A sensor mast stands in front of a carrier's frame, and one short piece holds it there. The frame offers a 10 mm upright plate with two 9 mm holes, one 30 mm above the other; 85 mm in front of it is the back of the mast, a 30 mm square profile with 9 mm holes at the same heights. The mast also carries an emergency stop, whose top is 314 mm above the midpoint of the holes. Someone may fall against it with 200 N. Three sensor leads run along one side of the piece and the aerial's two pass below it, in the open weather. Fifty a year.

The push on the button is what counts: 200 N × 0.314 m = 63 N m, trying to tear the arm off the plate. On a 30 mm square profile with one screw in its core, set at the upper hole, that screw would pull with 200 × 0.314 / 0.015 = 4.2 kN, as the profile tilts about its lower edge, 314 mm below the push. The mast could also turn about the screw.

So I use 30 × 60 mm slotted profile, set upright. It has two cores 30 mm apart, which match the holes. Tilting about its lower edge, now 344 mm below the push, the upper screw pulls with only 200 × 0.344 × 0.045 / (0.045² + 0.015²) = 1.4 kN, and the pair stops any turning.

The piece is sawn to 85 mm from 6063 stock, and each core is tapped M8, 19 mm deep, at both ends. No bracket or weld is needed, and the sides stay free for the leads.

The part in FreeCAD (millimetres):

```python
"""Mast arm."""

import FreeCAD as App
import Part
from FreeCAD import Vector

SMALL, LARGE = 20, 30  # slotted profiles, slot 6 and slot 8
SLOTS = {SMALL: (6.2, 1.6, 10.6, 3.5, 6.1), LARGE: (8.2, 2.1, 16.5, 4.7, 9)}  # opening, lip, width inside, depth of its upright sides, depth
CORES = {SMALL: 4.2, LARGE: 6.8}
FRAME_L = 510
BEAM_ROWS = (-LARGE / 2, LARGE / 2)
THICK = 10
HANGER_FACE = FRAME_L / 2 + THICK
MAST_X = 365
MAST_ARM_L = MAST_X - LARGE / 2 - HANGER_FACE
TAP_DEPTH = {"cover": 11, "can": 14, "core M5": 15, "core M8": 19, "peg": 17, "strut": 12, "buffer": 17, "shield": 7}
X = Vector(1, 0, 0)
SIDES = (1, -1)


def drill(point, normal, d, depth):
    return Part.makeCylinder(d / 2, depth, point, normal * -1)


def profile_section(size, cells=1):
    """Outline, core centres and hollows of a slotted profile, size wide and cells x size high."""
    opening, lip, width, upright, depth = SLOTS[size]
    half = [(opening / 2, 0), (opening / 2, lip), (width / 2, lip), (width / 2, upright), (width / 2 - depth + upright, depth)]
    slot = [(-u, v) for u, v in half] + half[::-1]
    cores = [(k - (cells - 1) / 2) * size for k in range(cells)]
    points, edge = [], size / 25
    for (ux, uy), reach, span, middles in (((1, 0), cells * size / 2, size / 2, [0]), ((0, 1), size / 2, cells * size / 2, cores),
                                           ((-1, 0), cells * size / 2, size / 2, [0]), ((0, -1), size / 2, cells * size / 2, cores)):
        side = [(edge - span, 0), *[(m + u, v) for m in middles for u, v in slot], (span - edge, 0)]
        points += [(ux * u + uy * (reach - v), uy * u - ux * (reach - v)) for u, v in side]
    quarter = [(size / 2 - 2, 4.5), (8.4, 4.5), (3.9, 9)]
    upper = quarter + [(-u, v) for u, v in quarter[::-1]]
    return points, [(0, c) for c in cores], [upper + [(-u, -v) for u, v in upper]] if cells == 2 else []


def prism(points, length):
    """A polygon in y and z, extruded along x about its middle."""
    corners = [Vector(-length / 2, y, z) for y, z in points]
    return Part.Face(Part.makePolygon(corners + corners[:1])).extrude(X * length)


def profile(size, length, cells=1):
    """A length of profile along x, about its middle."""
    points, cores, hollows = profile_section(size, cells)
    cuts = [Part.makeCylinder(CORES[size] / 2, length, Vector(-length / 2, y, z), X) for y, z in cores]
    cuts += [prism(hollow, length) for hollow in hollows]
    return prism(points, length).cut(cuts)


def core_ends(length, rows=(0,)):
    return [(Vector(s * length / 2, 0, z), X * s) for s in SIDES for z in rows]


arm = profile(LARGE, MAST_ARM_L, 2)
arm = arm.cut([drill(point, normal, 8, TAP_DEPTH["core M8"]) for point, normal in core_ends(MAST_ARM_L, BEAM_ROWS)])

result = arm
Part.show(result)
```
